A small roller conveyor stands on four legs of 50 mm square steel tube. On top of each leg we need a piece that joins it to the conveyor's side rail: 600 a year for 150 conveyors.

Take the leg's centre as origin, x along the conveyor, y outward. The rail is a channel of 3 mm sheet, open to the outside. Its lower flange lies flat over the leg, from y = −21 to 25, with two 6.6 mm holes at x = ±52, y = 6. The rail must come off for repairs, while the joint to the leg can be permanent. Tools reach the joint only from below, beside the leg, and nuts fit inside the channel.

The weight of rollers and cartons presses straight down. If somebody shoves the conveyor, one side of the joint may be pulled up with 500 N.

Weight passes straight from rail to tube, so only the shove loads this piece. It lifts one ear: 500 N at the hole, 27 mm from the face of the leg. On a 56 mm wide plate that is 6 mm thick, the stress there is 13,500 / 336 = 40 MPa, which S235 carries easily.

So the part is a flat plate of 140 × 56 mm, welded across the top of the tube. It is 3 mm wider than the tube on each side, which leaves a ledge for the weld. The ears reach far enough out for an M6 screw to go up beside the leg, with room for its head and a key. The two 6.6 mm holes match the rail's, 6 mm off the middle. One plate serves all four legs, because it turns with its leg.

At 600 a year, laser-cutting nests them tightly without a punch tool. They are tumbled to take off the burr, and coated with the welded stand.

CAD program (build123d, mm):

```python
"""Leg plate."""

from build123d import *

def grid(xs, ys):
    return [(x, y) for x in xs for y in ys]


def both(size, middle=0):
    return middle - size, middle + size


PITCH = {3: 0.5, 4: 0.7, 5: 0.8, 6: 1, 8: 1.25, 10: 1.5, 12: 1.75, 16: 2, 18: 1}
CLEAR = {3: 3.4, 4: 4.5, 5: 5.5, 6: 6.6, 8: 9, 10: 11, 12: 13.5, 16: 17.5}
DOWN = (Align.CENTER, Align.CENTER, Align.MAX)
RAIL_Z = (645, 740)
LEG_Z = (72, 639)
LEG_PLATE = (both(70), both(28), 3)
LEG_PLATE_AT = grid(both(52), [6])


def panel(xs, ys, radius=0, mode=Mode.ADD):
    """Adds a rectangle between limits to the sketch being built."""
    size = abs(xs[1] - xs[0]), abs(ys[1] - ys[0])
    with Locations((sum(xs) / 2, sum(ys) / 2)):
        RectangleRounded(*size, radius, mode=mode) if radius else Rectangle(*size, mode=mode)


def tap_drill(d):
    return round((d - PITCH[d]) * 20) / 20


def drilled_depth(holes):
    return holes.depth + 3 * PITCH[holes.d] if holes.kind == "tapped" and not holes.through else holes.depth


def drill(*patterns):
    for holes in patterns:
        with Locations(holes.face), Locations(*holes.points):
            Cylinder(holes.d / 2, holes.depth, align=DOWN, mode=Mode.SUBTRACT)
            if drilled_depth(holes) > holes.depth:
                Cylinder(tap_drill(holes.d) / 2, drilled_depth(holes), align=DOWN, mode=Mode.SUBTRACT)
            if holes.kind == "pointed":
                with Locations((0, 0, -holes.depth)):
                    Cone(0, holes.d / 2, 0.3 * holes.d, align=DOWN, mode=Mode.SUBTRACT)
            if holes.counterbore:
                Cylinder(holes.counterbore[0] / 2, holes.counterbore[1], align=DOWN, mode=Mode.SUBTRACT)
            if holes.countersink:
                Cone(0, holes.countersink / 2, holes.countersink / 2, align=DOWN, mode=Mode.SUBTRACT)


def pierce(points, d):
    with Locations(*points):
        Circle(d / 2, mode=Mode.SUBTRACT)


def plate(blank, thickness, *patterns):
    with BuildPart() as piece:
        extrude(blank, thickness)
        drill(*patterns)
    return piece.part


def leg_plate_blank():
    with BuildSketch() as blank:
        panel(*LEG_PLATE)
        pierce(LEG_PLATE_AT, CLEAR[6])
    return blank.sketch


result = plate(leg_plate_blank(), RAIL_Z[0] - LEG_Z[1])
```
